Job: carry the foam pad that steadies a patient's waist from the side, and let it come off quickly, because the bolts that hold the powered leg are behind it.

It lies on the flat inner face of an upright bar 40 mm wide. Datum is the middle bolt on the bar's centreline. Three M8 button heads, 14.8 mm across and 4.4 mm high, stand out at 0 and 23 mm above and below. M5 screws come through the bar from outside at 48 mm above and below. The pad is glued to your other face; it leans 25°, top to the rear, and its glued area is centred 14 mm behind the datum.

On a 10° side slope a 100 kg patient leans on it with about 170 N. 120 a year, two per machine.

The pad must come off from outside, so the plate carries its own M5 clinch nuts at ±48 mm, and the screws reach them through the bar. Three 16 mm holes let it drop over the bolt heads and lie flat; the heads stand 1.4 mm past the plate, into soft foam.

It measures 100 × 116 mm with 15 mm corners, and is set 22 mm to the rear, where the leaning pad's upper half lies. That leaves 52 mm overhanging the bar. With the full 170 N at the far edge, 8.8 N m on a section 116 × 3 mm gives 51 MPa, about a quarter of what 5052-H32 takes.

The sheet is laser cut. The clinch holes are drilled in a jig, because the nuts need a true 6.4 mm hole. Then it is tumbled and anodised.

The part in OpenSCAD (millimetres):

```openscad
// Pad plate.

$fn = 96;

CLINCH_HOLE_5 = 6.4;
STUDS = [-23, 0, 23];
PAD_PLATE = [100, 116, 3];
PAD_PLATE_AT = 22;
PAD_SCREWS = [-48, 48];  // the side pad is unscrewed from outside, and then the leg's bolts lie open
STUD_HEAD_HOLE = 16;
CORNER = 15;
eps = 0.5;

module drill(places, d, depth) {
    for (p = places)
        translate(p) cylinder(d = d, h = depth + 2 * eps, center = true);
}

module rounded(w, h, r) {
    offset(r) square([w - 2 * r, h - 2 * r], center = true);
}

difference() {
    translate([PAD_PLATE_AT, 0, -PAD_PLATE[2] / 2])
        linear_extrude(PAD_PLATE[2])
            rounded(PAD_PLATE[0], PAD_PLATE[1], CORNER);
    drill([for (y = STUDS) [0, y, 0]], STUD_HEAD_HOLE, PAD_PLATE[2]);
    drill([for (y = PAD_SCREWS) [0, y, 0]], CLINCH_HOLE_5, PAD_PLATE[2]);
}
```
